- Large spur gear of a robot's base drive, fixed to the hollow input shaft of a reducer.
- Datum: the shaft's flange face, 130 mm across, with eight M6 threads on a 112 mm circle. A spigot of 89.96 mm rises 16 mm from it.
- Mating pinion: 30 teeth, module 2, 20° pressure angle, axis 146 mm away, teeth from 0 to 18 mm above the datum.
- Tolerances may close the centre distance by up to 0.33 mm. The pair must not jam, and the pinion gives half of the backlash.
- The housing is 242 mm in bore, with its ceiling at 19 mm.
- Peak motor torque is 28.6 N m at the pinion. This gear turns at up to 1,160 rpm, in both directions, in grease.
- Needed: 600 a year.

The centre distance settles the tooth count: 2 × 146 / 2 - 30 = 116. The tip diameter of 236 mm leaves 3 mm to the housing.

The pinion pushes with 28.6 / 0.030 = 953 N. Over a 16 mm face that is roughly 953 / (16 × 2 × 0.45) = 66 MPa at the tooth root, so wear matters more than strength. The gear is turned and hobbed from 16MnCr5 and case-hardened. Its 90 mm bore is ground afterwards, because it centres the teeth, and the tooth flanks are then ground true to that bore.

Closing the centres by 0.33 mm uses up 2 × 0.33 × tan 20° = 0.24 mm of backlash. Each gear's teeth are thinned by 0.13 mm, which gives 0.26 mm. The 0.02 mm that remains is less than hardening distorts a gear of this size, so the flanks can't stay as hobbed: they get their final thickness by grinding.

There are only 3 mm above the teeth. The middle is therefore turned down to a 9 mm web inside a 200 mm recess, and the 6 mm screw heads stay below the gear's top. The rim keeps 13.5 mm under the tooth roots.

The part in build123d (millimetres):

```python
"""J1 centre gear."""

import math
from collections import namedtuple
from build123d import *

Z = Vector(0, 0, 1)


def polar(radius, angle):
    return radius * math.cos(math.radians(angle)), radius * math.sin(math.radians(angle))


def circle_of(count, pcd, first=0):
    return [polar(pcd / 2, first + 360 * k / count) for k in range(count)]


def on(axis, level, points, centre=(0, 0, 0)):
    """Points (u, v) in the plane across an axis: u, v are y, z across x; x, z across y; x, y across z."""
    return [Vector({"X": (level, u, v), "Y": (u, level, v), "Z": (u, v, level)}[axis]) + Vector(centre) for u, v in points]


Metric = namedtuple("Metric", "pitch core clearance counterbore head key")
METRIC = {3: Metric(0.5, 2.5, 3.4, 6.5, 5.5, 2.5), 4: Metric(0.7, 3.3, 4.5, 8, 7, 3), 5: Metric(0.8, 4.2, 5.5, 10, 8.5, 4), 6: Metric(1, 5, 6.6, 11, 10, 5),
          8: Metric(1.25, 6.8, 9, 15, 13, 6), 10: Metric(1.5, 8.5, 11, 18, 16, 8), 12: Metric(1.75, 10.2, 13.5, 22, 18, 10)}
POINT = 0.3  # a drill's point, in diameters
PRESSURE = math.radians(20)
J1_BACKLASH = 0.13
Holes = namedtuple("Holes", "name kind spots out d depth sink_d sink fine", defaults=(0, 0, 0))  # spots lie on the face that bears; out points to the tool; fine: the pitch, if not coarse
Turned = namedtuple("Turned", "outside inside")  # both (radius, z), z rising
Gear = namedtuple("Gear", "module teeth z0 z1 backlash")


def clear(name, size, spots, out, depth, sink=0):
    return Holes(name, "drill", spots, out, METRIC[size].clearance, depth, METRIC[size].counterbore if sink else 0, sink)


def drill_of(holes):
    """Diameter and depth of the drill that opens these holes."""
    if holes.kind == "tap":
        return holes.d - holes.fine if holes.fine else METRIC[holes.d].core, holes.depth + 2 * (holes.fine or METRIC[holes.d].pitch)
    return (round(holes.d - (0.2 if holes.d < 13 else 0.5), 1), holes.depth + 1) if holes.kind == "ream" else (holes.d, holes.depth)


CENTRE_GEAR = Gear(2, 116, 0, 16, J1_BACKLASH)
CENTRE_GEAR_BORE, CENTRE_GEAR_WEB, CENTRE_GEAR_BOLTS = 90, 9, circle_of(8, 112)


def outline(points, plane=Plane.XY):
    """A face through points (u, v); a third number rounds that corner, or chamfers it if it is negative."""
    corners, spans = [Vector(*p[:2]) for p in points], []
    for k, (p, corner) in enumerate(zip(points, corners)):
        if len(p) == 2:
            spans.append([corner])
            continue
        a, b = ((other - corner).normalized() for other in (corners[k - 1], corners[(k + 1) % len(corners)]))
        if p[2] < 0:
            spans.append([corner - a * p[2], corner - b * p[2]])
            continue
        half = math.acos(a.dot(b)) / 2
        leg, rise = p[2] / math.tan(half), p[2] / math.sin(half) - p[2]
        spans.append([corner + a * leg, corner + (a + b).normalized() * rise, corner + b * leg])
    edges = []
    for span, following in zip(spans, spans[1:] + spans[:1]):
        edges += [(Edge.make_three_point_arc if len(span) == 3 else Edge.make_line)(*span)] if len(span) > 1 else []
        edges += [Edge.make_line(span[-1], following[0])] if (span[-1] - following[0]).length > 1e-6 else []
    return plane * Face(Wire(edges))


def half_section(points, axis="Z", origin=(0, 0, 0)):
    """The face (radius, height) that is revolved about an axis."""
    return outline(points, {"X": Plane.ZX, "Y": Plane.ZY, "Z": Plane.XZ}[axis]).translate(origin)


def lathe_section(piece):
    return half_section(piece.outside + piece.inside[::-1])


def drilled(*groups):
    """What drills, taps and reamers take out: threads at their major diameter, the drill's point below."""
    cutters = []
    for h in groups:
        drill, deep = drill_of(h)
        wall = [(h.d / 2, 0), (h.d / 2, -h.depth)] + ([(drill / 2, -h.depth), (drill / 2, -deep)] if deep > h.depth else [])
        mouth = [(0, h.sink), (h.sink_d / 2, h.sink), (h.sink_d / 2, 0)] if h.sink else [(0, 0)]
        one = Solid.revolve(half_section([*mouth, *wall, (0, -deep - POINT * drill)]), 360, Axis.Z)
        cutters += [one.moved(Plane(spot, z_dir=h.out).location) for spot in h.spots]
    return cutters


def involute_teeth(gear, turn=0):
    """The outline of a spur gear, with a tooth on +x before it is turned."""
    pitch = gear.module * gear.teeth / 2
    base, tip, root = pitch * math.cos(PRESSURE), pitch + gear.module, pitch - 1.25 * gear.module
    unwound = lambda r: math.tan(math.acos(base / r)) - math.acos(base / r)
    half = lambda r: math.degrees((math.pi * gear.module / 2 - gear.backlash) / (2 * pitch) + unwound(pitch) - unwound(max(r, base)))
    radii, step, edges = [root + (tip - root) * k / 4 for k in range(5)], 360 / gear.teeth, []
    for k in range(gear.teeth):
        at = turn + k * step
        up, down = [polar(r, at - half(r)) for r in radii], [polar(r, at + half(r)) for r in radii[::-1]]
        edges += [Edge.make_spline([Vector(p) for p in up]), Edge.make_three_point_arc(up[-1], polar(tip, at), down[0]), Edge.make_spline([Vector(p) for p in down]),
                  Edge.make_three_point_arc(down[-1], polar(root, at + step / 2), polar(root, at + step - half(root)))]
    return Face(Wire(edges))


def keyway(key, z):
    """The slot in a hub, on its +x side."""
    return outline([(0, -key.wide / 2), (key.hub, -key.wide / 2), (key.hub, key.wide / 2), (0, key.wide / 2)], Plane.XY.offset(z))


def tip_radius(gear):
    return gear.module * (gear.teeth / 2 + 1)


def gear_blank(gear, inside, hub=()):
    return Turned([*hub, (tip_radius(gear), gear.z0, -0.4), (tip_radius(gear), gear.z1, -0.4)], inside)


CENTRE_GEAR_BLANK = gear_blank(CENTRE_GEAR, [(CENTRE_GEAR_BORE / 2, 0, -0.5), (CENTRE_GEAR_BORE / 2, CENTRE_GEAR_WEB, -0.5), (100, CENTRE_GEAR_WEB, -1.5), (100, CENTRE_GEAR.z1, -0.5)])
CENTRE_GEAR_HOLES = clear("hub screws", 6, on("Z", CENTRE_GEAR_WEB, CENTRE_GEAR_BOLTS), Z, CENTRE_GEAR_WEB + 1)
gear = CENTRE_GEAR
blank = CENTRE_GEAR_BLANK
holes = CENTRE_GEAR_HOLES
key = None

with BuildPart() as p:
    revolve(lathe_section(blank), Axis.Z)
    with BuildSketch(Plane.XY.offset(gear.z0)):
        Circle(tip_radius(gear) + 2)
        add(involute_teeth(gear), mode=Mode.SUBTRACT)
    extrude(amount=gear.z1 - gear.z0, mode=Mode.SUBTRACT)
    if holes:
        add(drilled(holes), mode=Mode.SUBTRACT)
    if key:
        extrude(keyway(key, 0), gear.z1, mode=Mode.SUBTRACT)

result = p.part
```
